The handle of a hand pump fits into a tube, and two side plates join that tube to the pump. Design the plate.

Datum: the fulcrum pin.
- Fulcrum pin: 8 mm, held by two links that pull down with 6.4 kN in all.
- Plunger pin: 8 mm, 27 mm toward the handle at the same height; pushes up with 6.8 kN in all.
- Handle tube: 25 mm outside, 66 long, axis 26 mm above the pins, starting 10 mm behind the fulcrum. The plate must hold it rigidly.
- The plates' inner faces are 14 mm apart.
- Keep within 10 mm below the pins, to clear the pump's barrel.
- Hands come near it.
- 4,000 a year.

Each plate takes half of either pin's force. In 3 mm S355 the plunger pin bears 3,400 / (3 x 8) = 142 MPa, so thicker plate isn't needed.

The lower edge is 9 mm below the pins. The links pull the fulcrum pin toward that edge, where 4.85 mm of metal remains under the 8.3 mm hole; the shear there is 3,200 / (2 x 4.85 x 3) = 110 MPa.

The top edge is 15.6 mm above the pins, the height at which the round tube is 14 mm wide. The plate's inner edge therefore meets the tube along its 64 mm length, ready for a weld. The front end slopes back below the tube.

The plate is laser cut, with both lower corners rounded to 4 mm, and tumbled to take off sharp edges.

The part in OpenSCAD (millimetres):

```openscad
// Socket cheek.

$fn = 96;

PUMP_ARM = 27;
SHEET = 3;
PIN_HOLE = 8.3;
SOCKET_GAP = 14;
SOCKET_D = 25;
SOCKET_UP = 26;
SOCKET_L = 66;
SOCKET_TAIL = 10;
CORNER_R = 4;

top = SOCKET_UP - sqrt(pow(SOCKET_D, 2) - pow(SOCKET_GAP, 2)) / 2;
under = 9;

module cheek() {
    top_corners = [
        [SOCKET_TAIL, top],
        [SOCKET_TAIL - SOCKET_L + 2, top]
    ];
    bottom_corners = [
        [SOCKET_TAIL - SOCKET_L + 10, -under],
        [SOCKET_TAIL, -under]
    ];

    // Round the bottom corners, keep the top ones sharp
    hull() {
        offset(r = CORNER_R) offset(delta = -CORNER_R)
            polygon(concat(top_corners, bottom_corners));
        polygon(concat(top_corners, [[0, 0]]));
    }
}

module pin_holes() {
    for (x = [0, -PUMP_ARM])
        translate([x, 0]) circle(d = PIN_HOLE);
}

rotate([90, 0, 0])
    linear_extrude(height = SHEET, center = true)
        difference() {
            cheek();
            pin_holes();
        }
```
